- Holds 10 L of crop spray under a drone's hub, also when the craft stands 5° tail down. 200 a year.
- Datum: centre of the hub's underside, x forward, z up.
- It hangs from two angles along x, the carriers, at y = ±50.5 to ±80.5 mm, with top faces at z = -21 and undersides at z = -23. Their inner edges are cut out to y = ±60.5, along a centred 121 mm square with 35.5 mm corner radii. Their upright legs stand from y = ±78.5 outward, up to z = -8. A foam pad presses on its top at z = -4.5.
- Leg clamps fill the space from x = ±78 to ±128 mm, down to z = -21.
- Below the carriers it may reach a radius of 165 mm; the pump's top is at z = -245.
- A DIN 45 neck sits at the rear, its lip centred at x = -198, z = -4, leaning back 50°. Its weld face lies 12 mm below the lip, round a 36 mm spigot. It may reach beyond that radius. A hose elbow with a 10 mm spigot sits underneath.
- The tank must not turn. A hard climb makes the liquid pull with 180 N.
- Farm chemicals, sun, -15 to 40 °C.

A closed vessel with a neck, 200 a year, suits rotational moulding. HDPE resists the chemicals and can be spin-welded to neck and elbow. The wall is 3 mm.

The body is a bowl 316 mm across that slopes to the outlet at its lowest point, so it drains. I estimate 10.5 L up to the filler's lip on level ground; whether 10 L also stay in 5° tail down is to be tested by filling. Above its flat shoulder stands a square collar, 120 mm wide, under a 152 mm bead. The bead rests on the carriers and clears the leg clamps by 2 mm a side; the square collar keeps the tank from turning. The shoulder stays 2 mm under the carriers.

The mould parts on the upright plane through the filler. Seen from there, neither the groove under the bead nor the leaning spout is an undercut. Filler and outlet are moulded shut and opened in a jig, to 36 and 10 mm.

CAD program (CadQuery, mm):

```python
"""Tank. Here z runs up from the ground, and the hub's underside lies at z = 503."""

import math
import cadquery as cq

ARM_Z = 523
HUB_GAP, PLATE_T = 36, 2
FLOOR_Z = ARM_Z - HUB_GAP / 2
HUB_UNDER = FLOOR_Z - PLATE_T
SADDLE_H = 10.5
HOOP_Z = HUB_UNDER - SADDLE_H
TANK_FOOT, TANK_TOP, TANK_WALL = 290, 478, 3
TANK_CORNERS = [(16, TANK_FOOT, 20), (110, 320, 150), (158, 379, 80), (158, 476, 20), (92, TANK_TOP, 100)]
COLLAR_W, COLLAR_R, BEAD_W, BEAD_TOP = 120, 35, 152, 498.5
BEAD_FOOT = HOOP_Z - SADDLE_H
FILLER_AT = (-198, 0, 499)
FILLER_TILT = 50
FILLER_D = 45
FILLER_NECK_L = 12
SPOUT_L = 80
OUTLET_D = 10


def blend(outline, x, z, radius):
    """Rounds the corner of an outline that lies nearest to the spot."""
    corner = min(outline.Vertices(), key=lambda v: math.hypot(v.X - x, v.Z - z))
    return outline.fillet2D(radius, [corner])


def rounded_block(width, radius, z, height):
    """A square block with rounded upright edges, standing at z."""
    return (
        cq.Workplane("XY", origin=(0, 0, z))
        .rect(width, width)
        .extrude(height)
        .edges("|Z")
        .fillet(radius)
    )


FILLER = cq.Plane(
    origin=FILLER_AT,
    xDir=(math.cos(math.radians(FILLER_TILT)), 0, math.sin(math.radians(FILLER_TILT))),
    normal=(-math.sin(math.radians(FILLER_TILT)), 0, math.cos(math.radians(FILLER_TILT))),
)
FILLER_SEAT = cq.Workplane(FILLER).workplane(offset=-FILLER_NECK_L).plane


def tank_body(wall):
    """The tank's skin, or the room so far inside it."""
    # the straight side stands a wall beyond the axis, so that the offset brings it onto the axis
    points = [(-wall, TANK_FOOT)] + [(r, z) for r, z, _ in TANK_CORNERS] + [(-wall, TANK_TOP)]
    outline = cq.Wire.makePolygon([cq.Vector(r, 0, z) for r, z in points], close=True)
    for r, z, radius in TANK_CORNERS:
        outline = blend(outline, r, z, radius)
    profile = cq.Workplane("XZ").add(outline).toPending()
    if wall:
        profile = profile.offset2D(-wall)
    body = profile.revolve(360, (0, 0, 0), (0, 1, 0))

    collar = rounded_block(COLLAR_W - 2 * wall, COLLAR_R - wall, TANK_TOP - 10, BEAD_FOOT - TANK_TOP + 16)
    bead = rounded_block(
        BEAD_W - 2 * wall,
        COLLAR_R + (BEAD_W - COLLAR_W) / 2 - wall,
        BEAD_FOOT + wall,
        BEAD_TOP - BEAD_FOOT - 2 * wall,
    )
    body = body.union(collar).union(bead)

    rims = [f.outerWire() for f in body.faces("|Z").vals() if f.Center().z > BEAD_FOOT - 1]
    body = body.newObject([e for rim in rims for e in rim.Edges()]).fillet(6.5 - wall)
    roots = [w for f in body.faces("|Z").vals() for w in f.innerWires()]
    body = body.newObject([e for root in roots for e in root.Edges()]).fillet(1 + wall)

    spout = (
        cq.Workplane(FILLER_SEAT)
        .workplane(offset=-wall)
        .circle(FILLER_D / 2 - wall)
        .extrude(-SPOUT_L)
    )
    return body.union(spout)


FILLER_BORE = FILLER_D - 2 * TANK_WALL - 3

filler_hole = cq.Workplane(FILLER_SEAT).circle(FILLER_BORE / 2).extrude(-2 * TANK_WALL)
outlet_hole = cq.Workplane("XY", origin=(0, 0, TANK_FOOT)).circle(OUTLET_D / 2).extrude(2 * TANK_WALL)

tank = tank_body(0).cut(tank_body(TANK_WALL)).cut(filler_hole).cut(outlet_hole)

result = tank
```
